Grippers are bolted to the lower end of a robot's vertical shaft through this piece. The shaft is 16 h7 with an 11 mm bore. Over its lowest 23 mm it has a flat 0.5 mm deep.

The tool side follows ISO 9409-1-40-4-M6: 50 mm across, four M6 on a 40 mm circle, a 25 H7 recess and a 6 H7 pin hole on the same circle, opposite the shaft's flat. Just past the top of the stroke the piece lands on a urethane ring, 28 × 18 mm, with a face 26 mm above the shaft's end.

It carries 3 kg, 150 N vertically and 5 N m of torque at peak. It must come off the shaft without marking the ground surface, and keep its angle when refitted. Hands and tools touch it daily. 1,000 a year.

A bare, handled part that must not rust or shed a coating suggests stainless; 303 turns well. The disc and hub are turned and bored, then drilled, tapped and slit on the mill.

The disc is 12 mm thick, for full M6 threads. A 32 mm hub above it grips the shaft, and a 2 mm lip between recess and bore stops the shaft's end. The hub's top lies 26 mm above that lip, where the urethane ring meets it.

A 1.5 mm slit and one M4 screw close the hub. With 3 kN in the screw and friction of 0.12, the grip holds about 2 × 3000 × 0.12 × 0.008 = 5.8 N m. A set screw on the flat restores the angle and backs up the clamp.

The slit stops at the disc, and a 2 mm cut under half of the hub frees the jaws from it. The tool face therefore stays whole and flat when the screw is tightened.

The model, in OpenSCAD:

```openscad
// Tool flange; z = 0 is the tool face, z points up the shaft, and the shaft's end rests at z = 6.

$fn = 96;
eps = 0.5;

LEAD_IN = 0.5;
QUILL_D = 16;
QUILL_BORE = 11;
SLIT_W = 1.5;
CLAMP_OFFSET = 11.5;
CLAMP_SEAT = 4.5;
FLANGE_D = 50;
FLANGE_T = 12;
FLANGE_HUB_D = 32;
FLANGE_H = 32;
FLANGE_LIP = 6;
// ISO 9409-1-40-4-M6, with its pin hole
FLANGE_CIRCLE = 40;
FLANGE_PILOT_D = 25;
FLANGE_PILOT_H = 4;
SCREW_Z = 23;  // height of the clamp and set screws

FLANGE_NECK_D = 29;
FLANGE_NECK_H = 2;
FLANGE_PROFILE = [
    [FLANGE_PILOT_D / 2 + LEAD_IN, 0],
    [FLANGE_D / 2 - 0.8, 0],
    [FLANGE_D / 2, 0.8],
    [FLANGE_D / 2, FLANGE_T - 0.8],
    [FLANGE_D / 2 - 0.8, FLANGE_T],
    [FLANGE_NECK_D / 2, FLANGE_T],
    [FLANGE_NECK_D / 2, FLANGE_T + FLANGE_NECK_H],
    [FLANGE_HUB_D / 2, FLANGE_T + FLANGE_NECK_H],
    [FLANGE_HUB_D / 2, FLANGE_H - 0.8],
    [FLANGE_HUB_D / 2 - 0.8, FLANGE_H],
    [QUILL_D / 2 + LEAD_IN, FLANGE_H],
    [QUILL_D / 2, FLANGE_H - LEAD_IN],
    [QUILL_D / 2, FLANGE_LIP],
    [QUILL_BORE / 2, FLANGE_LIP],
    [QUILL_BORE / 2, FLANGE_PILOT_H],
    [FLANGE_PILOT_D / 2, FLANGE_PILOT_H],
    [FLANGE_PILOT_D / 2, LEAD_IN]
];

// A hole down from its mouth at z = 0, open at both ends.
module through_hole(d, depth) {
    translate([0, 0, -depth - eps])
        cylinder(d = d, h = depth + 2 * eps);
}

// A reamed blind hole down from its mouth at z = 0, with the drill's tip below it.
module reamed_hole(d, depth) {
    drill_r = (d - 0.2) / 2;
    drill_depth = depth + 1;
    rotate_extrude()
        polygon([
            [0, eps],
            [0, -drill_depth - drill_r * tan(20)],
            [drill_r, -drill_depth],
            [drill_r, -depth],
            [d / 2, -depth],
            [d / 2, eps]
        ]);
}

// A slit on +x, and the counterbored hole and thread of the screw that closes it.
module slit_clamp() {
    translate([0, -SLIT_W / 2, FLANGE_T])
        cube([FLANGE_D, SLIT_W, FLANGE_H - FLANGE_T + eps]);
    translate([CLAMP_OFFSET, 0, SCREW_Z])
        rotate([-90, 0, 0]) {
            cylinder(d = 4.5, h = CLAMP_SEAT + eps);
            translate([0, 0, CLAMP_SEAT])
                cylinder(d = 7.5, h = FLANGE_D - CLAMP_SEAT);
            translate([0, 0, -SLIT_W / 2])
                through_hole(4, 12);
        }
}

module flange_taps() {
    for (k = [0:3])
        rotate([0, 0, 45 + k * 90])
            translate([FLANGE_CIRCLE / 2, 0, FLANGE_T]) {
                through_hole(6, FLANGE_T);
                translate([0, 0, -1])
                    cylinder(d = 7.5, h = 1 + eps);
            }
}

module flange_pin() {
    translate([FLANGE_CIRCLE / 2, 0, 0])
        rotate([180, 0, 0])
            reamed_hole(6, 7);
}

module flange_set_screw() {
    translate([-FLANGE_HUB_D / 2, 0, SCREW_Z])
        rotate([0, -90, 0])
            through_hole(4, 9);
}

difference() {
    rotate_extrude()
        polygon(FLANGE_PROFILE);

    // frees the jaws from the disc, which stays whole
    translate([0, -FLANGE_D, FLANGE_T])
        cube([FLANGE_D, 2 * FLANGE_D, FLANGE_NECK_H]);

    slit_clamp();
    flange_taps();
    flange_pin();
    flange_set_screw();
}
```
